Design the moving piece of a thumb-operated air valve, 7 bar, which must creep at first touch and then open smoothly. Depths count from the valve block's face.

It slides in a brass plug: a 6 mm guide from -3 to 15 mm, then a 7 mm throat to 25.5 mm, then a 45° seat opening to 9 mm at 26.5 mm. Air enters the throat from the side at 18 mm and leaves past the seat; in the second valve of each handle it flows the other way. Beyond is a 13 mm bore with its floor at 44 mm. A spring of 8.5 mm outside and 6.7 mm inside diameter stands on that floor and shuts the valve with about 17 N; it needs 15 mm of length when shut.

The lever's face rests at -9.8 mm and can push to -4.6 mm. At rest it must not touch. No air may leak out along the guide. We make 120 a year.

All working diameters share one axis, so this is a turned piece, in brass. The 5.95 mm stem starts at -9 mm, 0.8 mm short of the lever, and carries a small O-ring in the guide. A 2.8 mm waist leads the air through the throat.

Shutting and metering are kept apart. An O-ring of 1.5 mm cord, three quarters sunk in its groove, shuts on the seat. In front of it a 6.96 mm land fills the throat, so when the ring lifts, only π x 7 x 0.02 = 0.44 mm² is open, which gives the creep and keeps the pressure drop off the ring. A 4 mm wide notch, milled at 30° into the land, comes into play after 0.7 mm and widens until the land leaves the throat at 3.7 mm.

Behind, a 9 mm shoulder at 29 mm carries the spring. A 6 mm pilot inside it ends at 39.6 mm and meets the bore's floor after 4.4 mm, just as the lever reaches its end.

CAD program (CadQuery, mm):

```python
"""Spool. Stem, waist, land, spring shoulder and the pilot that ends the stroke."""

import cadquery as cq

M16F = (16, 1)
valve_bore = 13
valve_land = 14
port_y = 18
plug_steps = [(22, -3, 0), (M16F[0], 0, 7), (valve_land - 0.3, 7, port_y), (valve_bore - 0.3, port_y, 26.5)]
plug_bore = [(6, -3, 15), (7, 15, plug_steps[-1][2])]
spool_steps = [(plug_bore[0][0] - 0.05, -9, 21.8), (plug_bore[1][0] - 0.04, 21.8, 26.7), (9, 26.7, 29), (6, 29, 39.6)]
spool_seal, spool_waist, seat_seal = (4.23, 7, 8.3), (2.8, 12, spool_steps[0][2]), (4.7, 25.1, 26.7)
notch_w, notch_start, notch_slope, notch_l = 4, (3.5, 20.8), 30, 5  # (radius, z) of its axis at the waist


def contour(steps, edge=0.4):
    """(radius, z) along steps of (diameter, from, to), with the outside corners broken."""
    points = []
    for k, (d, z0, z1) in enumerate(steps):
        low = min(edge, (d - (steps[k - 1][0] if k else 0)) / 4)
        high = min(edge, (d - (steps[k + 1][0] if k + 1 < len(steps) else 0)) / 4)
        points += [(d / 2 - low, z0), (d / 2, z0 + low)] if low > 0 else [(d / 2, z0)]
        points += [(d / 2, z1 - high), (d / 2 - high, z1)] if high > 0 else [(d / 2, z1)]
    return points


def half_section(points):
    """What lies between a contour and the z axis."""
    return cq.Workplane("XZ").polyline([(0, points[0][1]), *points, (0, points[-1][1])]).close()


def groove(d, z0, z1):
    section = cq.Workplane("XZ").moveTo(d / 2, z0).rect(4, z1 - z0, centered=False)
    return section.revolve(360, (0, 0, 0), (0, 1, 0))


spool = half_section(contour(spool_steps)).revolve(360, (0, 0, 0), (0, 1, 0))
for seat in (spool_seal, spool_waist, seat_seal):
    spool = spool.cut(groove(*seat))

notch_plane = cq.Plane(cq.Location((notch_start[0], 0, notch_start[1]), (0, notch_slope, 0)))
notch = cq.Workplane(notch_plane).center(notch_w / 2, 0).slot2D(2 * notch_w, notch_w).extrude(notch_l)

result = spool.cut(notch)
```
